First link of a small robot arm, from shoulder to elbow. Datum: the shoulder axis at the face of the shoulder servo's horn; x runs to the elbow, z away from the horn. Millimetres.

Shoulder: the horn is a disc 20 across with four M3 threads, 2.5 deep, on a 14 circle. Its middle screw stands 1.5 proud and is 5.4 across. A 5 mm steel pin in a fixed bearing comes from the far side; its tip is at z 3.9 and the fixed part's face at z 12.9. The pin must slide in by hand, so that nobody presses against the servo.

Elbow: its axis is at x 80. A standard servo (40.7 × 20, ear holes 49.5 × 10) has its ears on z 0, body at negative z, output toward +z, long end toward the shoulder. A bearing cheek, 14 wide, is screwed on at z 29.6, at x 34 and 44. A link 12 thick and 14 high swings between servo and cheek, from -60° to 120° about z, with 0° straight ahead. Its hub reaches 12 from the elbow axis; at 120° the rest of it leans back toward the shoulder.

The shoulder servo stalls at 2.6 N·m. One a year.

I make this a flat plate with a hub at one end and a post in the middle, because it then prints lying down in PETG with its bending along the layers.

The plate is 8 mm thick and 28 mm high round the elbow servo's window. That leaves 3.7 mm above and below the servo. At the shoulder's stall, 2600 N·mm over 629 mm³ is 4 MPa.

The hub is 24 mm across and 12 mm thick, 0.9 mm short of the fixed face. Its screw holes are counterbored to leave 5.6 mm, so M3 × 8 screws use the horn's thread without coming out behind. The pin's hole is reamed to 5.03 mm for a hand fit. Its floor, at z 3, shuts the pin in, and a 6 mm recess on the horn's side clears the middle screw.

The post, x 29 to 49, rises past the elbow's link, which clears it by 15 mm when bent to 120°. A shallow channel in its top keeps the cheek in line while two tapping screws hold it.

CAD program (FreeCAD, mm):

```python
"""Upper arm."""

import FreeCAD as App
import Part
from FreeCAD import Vector

SHOULDER_X = 160
ELBOW_X = 240
ARM_PLATE_T = 8
ARM_PLATE_H = 28
ARM_HUB_R = 12
IDLER_Z = 13.9
IDLER_W = 14
IDLER_POST = (-51, -31)
IDLER_SCREWS = (-46, -36)
DOWEL_HOLE = 5.03
DOWEL_FLOOR = 3
BOOM_W = 12
SERVO_L = 40.7
SERVO_W = 20
SERVO_AX = 10.2
EARS_L = 54.5
EARS_T = 2.5
SERVO_MID = SERVO_AX - SERVO_L / 2
EAR_HOLES = [(SERVO_MID + x * 49.5 / 2, y) for x in (-1, 1) for y in (-5, 5)]
HORN_FACE = 18.2
HORN_PCD = 14
HORN_GRIP = 5.6
HORN_RISE = HORN_FACE - EARS_T  # from the face that the ears lie on
HORN_HOLES = [(x * HORN_PCD / 2, y * HORN_PCD / 2) for x, y in ((1, 0), (0, 1), (-1, 0), (0, -1))]
PILOT_29 = 2.3
PILOT_35 = 2.8
CLEAR_3 = 3.4
UP = Vector(0, 0, 1)
DOWN = Vector(0, 0, -1)
AHEAD = Vector(1, 0, 0)


def block(x, y, z):
    return Part.makeBox(x[1] - x[0], y[1] - y[0], z[1] - z[0], Vector(x[0], y[0], z[0]))


def rod(d, length, at=(0, 0, 0), way=UP):
    return Part.makeCylinder(d / 2, length, Vector(*at), way)


def bore(d, depth, at=(0, 0, 0), way=DOWN, lead=0):
    """A flat-bottomed hole from at, with a lead-in chamfer or countersink of that size."""
    hole = rod(d, depth, at, way)
    if lead:
        hole = hole.fuse(Part.makeCone(d / 2 + lead, d / 2, lead, Vector(*at), way))
    return hole


def servo_seat(depth, pilot):
    """Window and four pilot holes for a servo whose ears lie on z = 0, with its output toward -z."""
    window = block((SERVO_MID - SERVO_L / 2 - 0.3, SERVO_AX + 0.3), (-SERVO_W / 2 - 0.3, SERVO_W / 2 + 0.3), (-depth, 0))
    return Part.makeCompound([window] + [bore(PILOT_35, pilot, (x, y, 0)) for x, y in EAR_HOLES])


def horn_seat(thick, dowel=False):
    """Holes in a hub that lies on a disc horn at z = 0: the middle one is the pilot over the horn's own screw, and may take the idler's dowel from the far side."""
    holes = [bore(6, DOWEL_FLOOR - 1 if dowel else thick, way=UP, lead=0.4)]
    if dowel:
        holes.append(bore(DOWEL_HOLE, thick - DOWEL_FLOOR, (0, 0, thick), lead=0.3))
    for x, y in HORN_HOLES:
        hole = bore(CLEAR_3, thick, (x, y, 0), UP)
        if thick > HORN_GRIP:
            hole = hole.fuse(bore(6.2, thick - HORN_GRIP, (x, y, thick)))
        holes.append(hole)
    return Part.makeCompound(holes)


def idler_post(foot):
    """A post from z = foot, with the channel and the pilot holes for an idler cheek; the joint's horn lies on z = 0."""
    half = IDLER_W / 2 + 0.1
    post = block(IDLER_POST, (-half - 2.2, half + 2.2), (foot, IDLER_Z + 2))
    post = post.cut(block(IDLER_POST, (-half, half), (IDLER_Z, IDLER_Z + 2)))
    for x in IDLER_SCREWS:
        post = post.cut(bore(PILOT_29, 9, (x, 0, IDLER_Z)))
    return post


reach = ELBOW_X - SHOULDER_X

middle = reach + SERVO_MID
half_l = (EARS_L + 2) / 2
plate = block((middle - half_l, middle + half_l), (-ARM_PLATE_H / 2, ARM_PLATE_H / 2), (0, ARM_PLATE_T))
corners = [e for e in plate.Edges if abs(e.CenterOfMass.z - ARM_PLATE_T / 2) < 1e-4]
plate = plate.makeFillet(5, corners)

web = Part.Face(Part.makePolygon([
    Vector(0, -ARM_HUB_R + 2, 0),
    Vector(reach - 30, -ARM_HUB_R, 0),
    Vector(reach - 30, ARM_HUB_R, 0),
    Vector(0, ARM_HUB_R - 2, 0),
    Vector(0, -ARM_HUB_R + 2, 0),
])).extrude(Vector(0, 0, ARM_PLATE_T))

arm = plate.fuse(web).removeSplitter()
arm = arm.fuse(rod(2 * ARM_HUB_R, BOOM_W)).removeSplitter()
arm = arm.cut(horn_seat(BOOM_W, dowel=True))
arm = arm.fuse(idler_post(-HORN_RISE).translated(Vector(reach, 0, HORN_RISE))).removeSplitter()

seat = servo_seat(ARM_PLATE_T, ARM_PLATE_T)
turned = App.Placement(Vector(reach, 0, 0), App.Rotation(AHEAD, 180))
arm = arm.cut(seat.transformed(turned.toMatrix()))

result = arm.removeSplitter()
Part.show(result)
```
